On a robot's shoulder a cast iron lug ends the arm's backward swing. It measures 28 × 30 mm at its foot with 3 mm corners, stands 34 mm high above a 2 mm fillet, tapers by 1.5° a side and has a 1.5 mm rounded top edge. A polyurethane buffer on the arm, 26 × 34 mm at its end, strikes one side of it, with 6 mm of the 34 past the lug's top: gently during setting up, and with up to about 50 kN in a rare overrun at full speed. The part wanted here covers the lug so that the two don't meet on bare iron. It may add 4 mm to each side, and the arm passes 11 mm above the lug's top. Grease and dust are about; 400 a year.

This is a skin for a tapered block, in a place where grease gets, so NBR suits it. It is compression-moulded, because a closed cap with taper and rounded corners can't be cut from sheet, and the tool is a simple core and cavity.

The inside copies the lug: 28 × 30 mm, 34 mm deep, with the same 1.5° taper. It slides on easily, seats over its whole surface and is glued there. The taper also lets it off the mould's core.

The wall is 3 mm all round and over the top. That stays within the 4 mm allowed at the sides and leaves 8 mm under the passing arm.

The cap doesn't absorb the overrun. The lug backs only 28 of the buffer's 34 mm, and 50 kN on 26 × 28 mm is 69 MPa, which will probably cut 3 mm of rubber, so it is checked and renewed after such a hit.

The model, in CadQuery:

```python
"""Stop cap, its open end on z = 0; the lug's middle is at x = 2."""

import cadquery as cq

DRAFT = 1.5


def oblong(w, h, r):
    return cq.Sketch().rect(w, h).vertices().fillet(r)


LUG_L, LUG_H, CAP_WALL = 30, 34, 3  # the cast rear stop under its rubber cap
LUG_OUTLINE = oblong(28, LUG_L, 3)  # it yields at 65 kN
CAP_OUTLINE = oblong(28 + 2 * CAP_WALL, LUG_L + 2 * CAP_WALL, 3 + CAP_WALL)

pocket = (
    cq.Workplane("XY", origin=(2, 0, -3))
    .placeSketch(LUG_OUTLINE)
    .extrude(LUG_H + 3, taper=DRAFT)
    .faces(">Z")
    .edges()
    .fillet(1.5)
)

cap = (
    cq.Workplane("XY", origin=(2, 0, 0))
    .placeSketch(CAP_OUTLINE)
    .extrude(LUG_H + CAP_WALL, taper=DRAFT)
    .faces(">Z")
    .edges()
    .fillet(2)
    .cut(pocket)
)

result = cap
```
